This plate anchors a motion platform's six legs (3.6 kN each, 20 in a crash) and hides their cables. Datum: centre, top face, mm.

- Leg joints at (±90, −450), repeated at 120° and 240°. Each has a 54.9 spigot 11 long, a 100 flange, and six M8 screws on an 80 circle, first along +X, entering 16.5.
- Six M16 floor screws, heads 24 × 9, below the surface.
- Ten cables per joint pair, up to 8 thick, in a clamp 12 wide, 18 high. A 2.5 cover on a 1.0 gasket closes their space flush.
- Hexagonal board, 68 across flats, at the centre: M3 at (±23, −14), (0, 17). Board 54 × 80: M3 at (0, 218), (0, 266).
- One M4 earth screw.
- Fourteen M16 × 1.5 panel sockets in the rear edge, mated plugs 19 across, hand-pulled.

Fit a 1.2 m square; stay under 50 kg. Indoor use, 40 a year.

Weight decides the material: cut to outline, 25 mm plate is 42 kg in aluminium 6061-T6 and 121 kg in steel. It is routed from stress-relieved plate, because all the deep pockets lie on one side and would let a stressed plate bow.

The outline follows the six joints at 65 mm, which leaves 15 mm outside each flange. Spigot pockets are 12 deep, 1 more than the spigot. The M8 holes end 4 mm above the underside.

The duct leaves a 4 mm floor. Its ledge lies 3.3 below the top, so the cover ends flush with the gasket squeezed by 0.2. Three arms lead from the joint pairs to a bay behind the sockets, and two ribs there carry the cover's middle.

Floor screws sit in 26 × 10.5 counterbores, 15 mm from the nearest flange. Sockets at 34 mm pitch leave 15 between plugs for fingers. Above their threads only 1.2 mm remains under the ledge, enough for a panel socket.

CAD program (CadQuery, mm):

```python
"""Base plate. z = 0 is its underside; the top face, the brief's datum, lies at z = 25."""

import math
import cadquery as cq

PITCH = {3: 0.5, 4: 0.7, 5: 0.8, 6: 1, 8: 1.25, 10: 1.5}
CORE = {3: 2.5, 4: 3.3, 5: 4.2, 6: 5, 8: 6.8, 10: 8.5}
LEAD_IN = 0.5
EDGE_BREAK = 0.3  # on cut edges that a hand or a cable meets
PLATE_T = 25
BASE_MARGIN = 65  # round the lower joints
LOWER_HALF, LOWER_OUT = 90, 450  # a pair of joints: half its spacing, and its distance from the centre
PAIRS = (0, 120, 240)
ANCHOR_D, ANCHOR_SINK, ANCHOR_AT = 18, (26, 10.5), (150, -400)  # DIN 7984 M16 floor screws; the base is levelled on 5 mm shims at these
SEAT_SPIGOT_D = 55
SEAT_POCKET_H = 12
SEAT_PCD, SEAT_M, SEAT_SCREWS, SEAT_TAP = 80, 8, 6, 18.5
DUCT_FLOOR, DUCT_HALF, DUCT_R, HUB_HALF, HUB_Y = 4, 42, 11, 66, -130
PIT_FROM, PIT_TO, PIT_HALF, DRAIN_D, DRAIN_Y = 215, 305, 95, 8, (-285, 100)  # each arm's open mouth and the duct drain under the base
NECK_HALF, NECK_Y, BAY_HALF, BAY_WALL, RIB_X, RIB_W, RIB_Y = 114, 180, 236, 14, 34, 10, 130
COVER_T, COVER_L, COVER_R, LEDGE, REAR_LEDGE, COVER_M, COVER_TAP = 2.5, 211, 6, 14, 11, 3, 6.5
GASKET_T = 1
GASKET_SQUEEZE = 0.2
LEDGE_Z = PLATE_T - COVER_T - GASKET_T + GASKET_SQUEEZE
CLAMP_Y = -190
CLAMP_W = 12
SOCKET_PITCH = 34
SOCKET_Z = 12.5
SOCKET_M = 16
BOARD_Z = 6
BOARD_M = 3
BOARD_BOSS_D = 7
BOARD_HOLES = [(-23, -14), (23, -14), (0, 17)]
GUARD_Y = 240
GUARD_HOLES = [(0, -22), (0, 26)]
EARTH_AT, EARTH_Z, EARTH_M, EARTH_BOSS_D = (68, 300), 10, 4, 10


def around(x, y, angle):
    """A point of the front pair, carried round to another pair."""
    c, s = math.cos(math.radians(angle)), math.sin(math.radians(angle))
    return x * c - y * s, x * s + y * c


LEG_SIDES = [(1, 0), (-1, 120), (1, 120), (-1, 240), (1, 240), (-1, 0)]
LOWER_XY = [around(side * LOWER_HALF, -LOWER_OUT, angle) for side, angle in LEG_SIDES]
REAR_Y = LOWER_XY[2][1] + BASE_MARGIN


def circle(diameter, angles):
    return [(diameter / 2 * math.cos(math.radians(a)), diameter / 2 * math.sin(math.radians(a))) for a in angles]


SEAT_HOLES = circle(SEAT_PCD, range(0, 360, 360 // SEAT_SCREWS))
ANCHOR_HOLES = [around(side * ANCHOR_AT[0], ANCHOR_AT[1], angle) for side, angle in LEG_SIDES]
BOARD_BOSSES = [*BOARD_HOLES, *[(x, y + GUARD_Y) for x, y in GUARD_HOLES]]
DRAIN_HOLES = [*[around(0, DRAIN_Y[0], angle) for angle in PAIRS], (0, DRAIN_Y[1])]
ARM_LEDGE_X, ARM_END_Y, WALL_Y = DUCT_HALF + LEDGE / 2, LEDGE / 2 - COVER_L, REAR_Y - BAY_WALL
LEDGE_HOLES = [(side * x, y) for side in (1, -1) for x, y in [
    (ARM_LEDGE_X, ARM_END_Y), (ARM_LEDGE_X, -140), (HUB_HALF + LEDGE / 2, -50), around(-ARM_LEDGE_X, -140, 120),
    around(-ARM_LEDGE_X, ARM_END_Y, 120), around(ARM_LEDGE_X, ARM_END_Y, 120), (NECK_HALF + LEDGE / 2, 160), (NECK_HALF + 70, NECK_Y + 60),
    (BAY_HALF + LEDGE / 2, 310), (6 * SOCKET_PITCH, WALL_Y + 4.5), (3 * SOCKET_PITCH, WALL_Y + 4.5), (RIB_X, 150), (RIB_X, 245), (RIB_X, 340)]]
LIMIT_X, GUARD_X = SOCKET_PITCH / 2, -SOCKET_PITCH / 2
SOCKET_X = {side * k: side * SOCKET_PITCH * (k + 0.5) for side in (1, -1) for k in range(1, 7)}
ALL_SOCKETS_X = sorted([LIMIT_X, GUARD_X, *SOCKET_X.values()])


def level(z):
    return cq.Workplane("XY", origin=(0, 0, z))


def underside(z):
    return cq.Workplane(cq.Plane((0, 0, z), (1, 0, 0), (0, 0, -1)))


def seen_from_below(points):
    return [(x, -y) for x, y in points]


def seat_hole(part, points, diameter, depth):
    cone = cq.Solid.makeCone(diameter / 2 + LEAD_IN, diameter / 2, LEAD_IN, cq.Vector(0, 0, 0), cq.Vector(0, 0, -1))
    part = part.copyWorkplane(level(PLATE_T)).pushPoints(points).hole(diameter, depth)
    return part.pushPoints(points).cutEach(lambda loc: cone.moved(loc), True)


def core_depth(size, depth):
    return depth + 2 * PITCH[size]


def tapped(part, z, points, size, depth):
    return part.copyWorkplane(level(z)).pushPoints(points).cboreHole(CORE[size], size, depth, core_depth(size, depth))


def duct_outline(grow, arm_end, rear, radius):
    """Three arms from the pairs of legs, which meet in a hub and open into the bay behind the sockets. arm_end: the corners of an arm's right half."""
    half, hub, neck, bay = DUCT_HALF + grow, HUB_HALF + grow, NECK_HALF + grow, BAY_HALF + grow
    slope, across = math.tan(math.radians(30)), half / math.cos(math.radians(30))
    hub_y, neck_y = HUB_Y - grow * math.tan(math.radians(15)), NECK_Y - grow * math.tan(math.radians(22.5))
    rear_arm = [around(x, y, 120) for x, y in [*[(-x, y) for x, y in reversed(arm_end)], *arm_end]]
    right = [*arm_end, (half, hub_y), (hub, hub_y + (hub - half) / slope), (hub, hub * slope - across), *rear_arm,
             (neck, neck * slope + across), (neck, neck_y), (bay, neck_y + bay - neck), (bay, rear)]
    outline = [*right, *[(-x, y) for x, y in reversed(right)]]
    return cq.Sketch().polygon([*outline, outline[0]]).vertices().fillet(radius).reset()


def duct():
    outline = duct_outline(0, [(PIT_HALF, -PIT_TO), (DUCT_HALF, -PIT_FROM)], WALL_Y, DUCT_R)
    ribs = (
        level(DUCT_FLOOR)
        .pushPoints([(-RIB_X, WALL_Y), (RIB_X, WALL_Y)])
        .slot2D(2 * (WALL_Y - RIB_Y), RIB_W, 90)
        .extrude(PLATE_T)
    )
    rib_roots = cq.selectors.BoxSelector((-RIB_X - RIB_W, WALL_Y - 1, 0), (RIB_X + RIB_W, WALL_Y + 1, 2 * PLATE_T))
    return level(DUCT_FLOOR).placeSketch(outline).extrude(PLATE_T).cut(ribs).edges("|Z").edges(rib_roots).fillet(DUCT_R)


def cover_outline(play):
    return duct_outline(LEDGE + play, [(DUCT_HALF + LEDGE + play, -COVER_L - play)], WALL_Y + REAR_LEDGE + play, COVER_R)


part = cq.Workplane("XY").polyline(LOWER_XY).close().offset2D(BASE_MARGIN).extrude(PLATE_T)

# cable duct with a rebate for its cover
part = part.cut(duct()).cut(level(LEDGE_Z).placeSketch(cover_outline(0.4)).extrude(PLATE_T))
part = part.faces("<Z or >Z").edges().chamfer(EDGE_BREAK)

part = seat_hole(part, LOWER_XY, SEAT_SPIGOT_D, SEAT_POCKET_H)
part = tapped(part, PLATE_T, [(x + dx, y + dy) for x, y in LOWER_XY for dx, dy in SEAT_HOLES], SEAT_M, SEAT_TAP)
part = seat_hole(part, ANCHOR_HOLES, *ANCHOR_SINK)

# beds for the cable clamps, threads for the cover, and drains
clamp_bed = cq.Workplane("XY", origin=(0, CLAMP_Y, DUCT_FLOOR)).slot2D(2 * DUCT_HALF + CLAMP_W, CLAMP_W).extrude(PLATE_T)
for angle in PAIRS:
    part = part.cut(clamp_bed.rotate((0, 0, 0), (0, 0, 1), angle))
part = tapped(part, LEDGE_Z, LEDGE_HOLES, COVER_M, COVER_TAP)
for places, size, depth in ((ANCHOR_HOLES, ANCHOR_D, PLATE_T), (DRAIN_HOLES, DRAIN_D, DUCT_FLOOR)):
    part = (
        part.copyWorkplane(underside(0))
        .pushPoints(seen_from_below(places))
        .cskHole(size, size + 2 * EDGE_BREAK, 90, depth)
    )

# bosses for the two boards and the earth screw
for places, top, boss, size in ((BOARD_BOSSES, BOARD_Z, BOARD_BOSS_D, BOARD_M), ([EARTH_AT], EARTH_Z, EARTH_BOSS_D, EARTH_M)):
    part = part.union(level(DUCT_FLOOR).pushPoints(places).circle(boss / 2).extrude(top - DUCT_FLOOR))
    part = part.copyWorkplane(level(top)).pushPoints(places).hole(size, top)

# M16 x 1.5 threads for the sockets
rear = cq.Workplane(cq.Plane((0, REAR_Y, SOCKET_Z), (1, 0, 0), (0, 1, 0)))
part = part.copyWorkplane(rear).pushPoints([(x, 0) for x in ALL_SOCKETS_X]).hole(SOCKET_M, BAY_WALL + DUCT_R)

result = part
```
